This is the sliding body of a press-driven marking tool, 1,000 a year; it passes 16 kN blows, up to 400 a minute, from a screwed-on head to a hard point. From its front face: the point's 5.99 mm shank reaches 26 mm in, and its 9.2 mm foot, with a 0.5 mm root radius, bears on the face; an M4 × 5 cone screw at 21 mm, its tip 2.3 mm from the axis when tight, holds the shank and must lie below the surface; a collar with a 12.4 mm bore stops the body at 86 mm, and everything ahead of that runs in a 16 mm guide with 0.01 to 0.03 mm of play.

The head is 28 mm long, threaded M12 × 1.25, with its struck face adjustable from 178.5 to 188 mm, and the body must never reach that face. Oil mist enters from the head and must reach the guide's wall and the point, and the setter must be able to hold the body while turning the head.

Repeated 16 kN blows call for a shock-resisting steel: S7, hardened to 54 HRC. It is turned from both ends, gun-drilled and milled, then ground on land, seat and socket.

- **Length:** 178 mm, which leaves the stem 0.5 mm under the struck face at the shortest setting.
- **Land:** 15.98 mm, ground for the guide's play.
- **Seat:** the 6 mm socket has a 0.5 mm mouth chamfer to clear the foot's radius. That leaves 28 mm², or 570 MPa.
- **Stem:** 12 mm, with 22 mm of thread. The relief ahead of it is 10.2 mm across; with the 4 mm bore it keeps 69 mm², so 230 MPa. Its far ramp stops the head just past the shortest setting.
- **Oil:** the bore feeds a 5 mm cross hole, which also takes a holding bar. A channel 0.3 mm deep links three grooves, and a vent opens into one of four front pockets beside the point.
- **Point screw:** tapped in the front groove, where the screw lies 0.7 mm under the land.

The model, in OpenSCAD:

```openscad
// Punch body.

$fn = 96;

TOOL_LENGTH = 208.5;  // thick turret A: from the head's face to the tip
SHORTEN = 7;  // for sheet up to 6.3 under a ram that goes to piercing depth
EDGE = 0.3;
POINT_L = 23;
SOCKET_D = 6;
SOCKET_DEPTH = 28;
SOCKET_CHAMFER = 0.5;
GRIP_D = 4;
LAND_D = 16 - 0.02;  // runs in the thick turret A guide
LAND_L = 86;
RIM_EDGE = 0.2;
HOLE_D = 5;  // lets the oil out, and takes a bar while the head is turned
HOLE_SINK = 6;
HOLE_Z = 41.5;
BAND_W = 11;
BAND_DEPTH = 0.4;
BAND_RAMP = 0.6;
GROOVE_W = 5;
GROOVE_DEPTH = 0.6;
GROOVE_RAMP = 0.9;
GROOVE_PITCH = 20.5;
OIL_GROOVES = [  // middle, width, depth, ramp
    [HOLE_Z - GROOVE_PITCH, GROOVE_W, GROOVE_DEPTH, GROOVE_RAMP],
    [HOLE_Z, BAND_W, BAND_DEPTH, BAND_RAMP],
    [HOLE_Z + GROOVE_PITCH, GROOVE_W, GROOVE_DEPTH, GROOVE_RAMP],
];
OIL_BORE = 4;  // brings the ram's oil mist down the stem, and takes a rod to push out a broken point
CHANNEL_D = 2;  // links the oil grooves on the far side
CHANNEL_DEPTH = 0.3;
CHANNEL_END = HOLE_Z + GROOVE_PITCH;
VENT_D = 2;  // lets the mist out of the channel, into a pocket and onto the point
VENT_DEPTH = 1.5;
GRIP_Z = HOLE_Z - GROOVE_PITCH;  // the point screw lies in the front oil groove, clear of the guide
DIMPLE_D = 1.5;
DIMPLE_Z = 32;
DIMPLE_ANGLE = 25;
DRILL_ANGLE = 118;
SQUARE = 9.6;
POCKET_D = 14.8;  // the rim is kept 0.6 thick
POCKET_CORNER = 0.6;  // rounded for the cutter
POCKET_DEPTH = 4;
STEM_D = 12;
STEM_FILLET = 0.5;
THREAD_L = 22;
THREAD_CHAMFER = 1;
RELIEF_W = 6;  // its far ramp stops the head just past the shortest setting
RELIEF_DEPTH = 0.9;
RELIEF_RAMP = 1.6;
CENTRE_D = 5.5;
CENTRE_ANGLE = 60;
BODY_L = TOOL_LENGTH - POINT_L - SHORTEN - 0.5;  // the stem stays under the head's face at every setting
RELIEF = [BODY_L - THREAD_L - RELIEF_W / 2, RELIEF_W, RELIEF_DEPTH, RELIEF_RAMP];
eps = 0.01;

function cone_height(diameter, angle) = diameter / 2 / tan(angle / 2);

// Radius and height of a groove's corners, rising.
function groove_outline(radius, groove) =
    let (
        low = groove[0] - groove[1] / 2,
        high = groove[0] + groove[1] / 2,
        depth = groove[2],
        ramp = groove[3]
    )
    [[radius, low], [radius - depth, low + ramp], [radius - depth, high - ramp], [radius, high]];

// A conical cutter, its mouth at the origin and its tip down.
module countersink(diameter, angle) {
    translate([0, 0, -cone_height(diameter, angle)])
        cylinder(h = cone_height(diameter + eps, angle), d1 = 0, d2 = diameter + eps);
}

// One of the four pockets between the square and the rim, on +X.
module pocket_face() {
    offset(r = POCKET_CORNER) offset(delta = -POCKET_CORNER)
        intersection() {
            circle(d = POCKET_D);
            translate([SQUARE / 2, -POCKET_D / 2]) square(POCKET_D);
        }
}

// Land and stem, with the oil grooves and the thread relief.
module blank() {
    rotate_extrude()
        polygon([
            [0, 0],
            [LAND_D / 2 - RIM_EDGE, 0],
            [LAND_D / 2, RIM_EDGE],
            for (groove = OIL_GROOVES) each groove_outline(LAND_D / 2, groove),
            [LAND_D / 2, LAND_L - EDGE],
            [LAND_D / 2 - EDGE, LAND_L],
            for (i = [0 : 24])
                let (a = 270 - 90 * i / 24)
                [STEM_D / 2 + STEM_FILLET * (1 + cos(a)), LAND_L + STEM_FILLET * (1 + sin(a))],
            each groove_outline(STEM_D / 2, RELIEF),
            [STEM_D / 2, BODY_L - THREAD_CHAMFER],
            [STEM_D / 2 - THREAD_CHAMFER, BODY_L],
            [0, BODY_L],
        ]);
}

module socket() {
    rotate_extrude()
        polygon([
            [0, -eps],
            [SOCKET_D / 2 + SOCKET_CHAMFER + eps, -eps],
            [SOCKET_D / 2, SOCKET_CHAMFER],
            [SOCKET_D / 2, SOCKET_DEPTH],
            [0, SOCKET_DEPTH + cone_height(SOCKET_D, DRILL_ANGLE)],
        ]);
}

difference() {
    blank();

    // centre hole, socket, oil bore
    translate([0, 0, BODY_L]) countersink(CENTRE_D, CENTRE_ANGLE);
    socket();
    translate([0, 0, -eps]) cylinder(h = BODY_L + 2 * eps, d = OIL_BORE);

    // pockets
    translate([0, 0, -eps])
        linear_extrude(POCKET_DEPTH + eps)
            for (turn = [0 : 90 : 270]) rotate(turn) pocket_face();

    // cross hole, countersunk at both ends
    translate([0, 0, HOLE_Z]) {
        rotate([0, 90, 0]) cylinder(h = LAND_D + 2 * eps, d = HOLE_D, center = true);
        for (turn = [0, 180])
            rotate(turn)
                translate([LAND_D / 2 - BAND_DEPTH, 0, 0])
                    rotate([0, 90, 0]) countersink(HOLE_SINK, 90);
    }

    // oil channel
    translate([-((LAND_D + CHANNEL_D) / 2 - CHANNEL_DEPTH), 0, POCKET_DEPTH])
        cylinder(h = CHANNEL_END - POCKET_DEPTH, d = CHANNEL_D);

    // vent, tapped hole for the point screw
    for (hole = [[VENT_D, POCKET_DEPTH, VENT_DEPTH], [GRIP_D, GRIP_Z, LAND_D / 2]])
        translate([-LAND_D / 2 - eps, 0, hole[1]])
            rotate([0, 90, 0]) cylinder(h = hole[2] + eps, d = hole[0]);

    // dimple
    rotate(DIMPLE_ANGLE)
        translate([LAND_D / 2, 0, DIMPLE_Z])
            rotate([0, 90, 0]) countersink(DIMPLE_D, DRILL_ANGLE);
}
```
